A player turns the launcher's head by hand to choose the spin. This ring gives the head its eight click positions, 45° apart, and its end stops.

Datum: the barrel's axis, with z = 0 at the ring's rear face and z forward.
- Barrel: a 48.5 mm journal through the ring, with a 50 mm shoulder at z = 7.5 that backs it.
- Head: a key 8 mm wide, straight below the axis at radius 25 to 29, reaching back from z = 7.5 to 4.5. It drives the ring.
- Fixed duct behind: its face is at z = -0.3. It holds a sprung 5 mm ball at radius 31.5, 11° clockwise from straight down seen from the front, pressing with about 5 N. It also has a stop lug straight down, 6 mm wide, radius 35.2 to 38.2, reaching z = 2.

From rest the head turns 145° clockwise and 190° anticlockwise, seen from the front. The clicks must hold 0.13 N m; the stops take 4 N m. Indoor use, 3,000 a year.

Dimples, track and key notch all open along the axis, so one ABS moulding without slides makes the whole ring.

The dimples are 90° cones, 4.2 mm across. On a 45° flank the ball's 4.9 N acts sideways in full: 4.9 × 0.0315 = 0.15 N m before friction, just over the 0.13 N m asked. The ball sinks 1.06 mm and the dimple is 1.3 mm deep, so it seats on the flanks and has no play.

The stop track is 2.4 mm deep for a lug that reaches 2 mm. It spans the 335° of travel plus the lug's width. The block left between its ends takes 4 / 0.0367 = 109 N, about 3 MPa in shear.

A 57 mm hub reaches the barrel's shoulder, which backs the ring all round, but only out to radius 25. The ball presses at 31.5, so it tips the ring by under 1°, until the far side rests on the duct. The dimple then moves about 0.1 mm away from the ball, which costs under 0.2 N: 4.7 × 0.0315 still gives 0.15 N m. The notch in this hub is 8.2 mm wide; the key bears on it with about 14 MPa at the stops. The 77 mm disc is 4 mm thick and carries tick marks in front.

The model, in CadQuery:

```python
"""Dial."""

from math import cos, degrees, radians, sin, tan
import cadquery as cq

DRAFT = 1
BORE = 42
BARREL_JOURNAL = 48.5  # in the dial and the duct; its shoulder backs the dial all round against the detent
DETENT_R = 31.5
DETENT_WAY = -101
DIMPLE_R, DIMPLE_DEEP, DIMPLE_SLOPE = 2.1, 1.3, 45
STOP_R, STOP_HALF, STOP_DEEP = (35.2, 38.2), 3, 2.4  # the lug that ends the head's turn, and its track in the dial
SPIN = (-190, 145)
DIAL_D = 77
DIAL_T = 4
DIAL_HUB = (57, 7.5)
DIAL_STEPS = 8
KEY_W = 8


def sector(r0, r1, a0, a1):
    mid = (a0 + a1) / 2
    return (
        cq.Workplane("XY")
        .moveTo(*polar(r0, a0))
        .threePointArc(polar(r0, mid), polar(r0, a1))
        .lineTo(*polar(r1, a1))
        .threePointArc(polar(r1, mid), polar(r1, a0))
        .close()
    )


def polar(r, angle):
    return r * cos(radians(angle)), r * sin(radians(angle))


r, hub, lug = DIAL_D / 2, DIAL_HUB[0] / 2, degrees(STOP_HALF / STOP_R[0])
dial = (
    cq.Workplane("XZ")
    .polyline([
        (BARREL_JOURNAL / 2 + 0.1, 0),
        (r, 0),
        (r - 0.1, DIAL_T),
        (hub, DIAL_T),
        (hub - 0.1, DIAL_HUB[1]),
        (BARREL_JOURNAL / 2 + 0.2, DIAL_HUB[1]),
    ])
    .close()
    .revolve(360, (0, 0), (0, 1))
)
dial = dial.edges(cq.selectors.RadiusNthSelector(-2)).fillet(1)
dial = dial.faces(">Z").edges(cq.selectors.RadiusNthSelector(-1)).fillet(0.6)

# notch for the carrier's key
top = KEY_W / 2 + 0.1
bottom = top - (DIAL_HUB[1] - DIAL_T) * tan(radians(DRAFT))
notch = (
    cq.Workplane("XZ", origin=(0, -BORE / 2, 0))
    .polyline([(-bottom, DIAL_T), (bottom, DIAL_T), (top, DIAL_HUB[1]), (-top, DIAL_HUB[1])])
    .close()
    .extrude(hub + 1 - BORE / 2)
)
dial = dial.cut(notch)

# track of the stop
track = sector(STOP_R[0] - 0.5, r + 1, SPIN[0] - 90 - lug, SPIN[1] - 90 + lug).extrude(STOP_DEEP)
dial = dial.cut(track)

# detents
dimple = cq.Solid.makeCone(DIMPLE_R, DIMPLE_R - DIMPLE_DEEP * tan(radians(90 - DIMPLE_SLOPE)), DIMPLE_DEEP)
dimples = (
    cq.Workplane("XY")
    .polarArray(DETENT_R, DETENT_WAY, 360, DIAL_STEPS)
    .eachpoint(lambda loc: dimple.moved(loc), True)
)
dial = dial.cut(dimples)

# ticks
ticks = (
    cq.Workplane("XY", origin=(0, 0, DIAL_T))
    .polarArray(DETENT_R + 4.5 / 2, 0, 360, DIAL_STEPS)
    .rect(4.5, 1)
    .extrude(-0.3)
)
dial = dial.cut(ticks)

result = dial
```
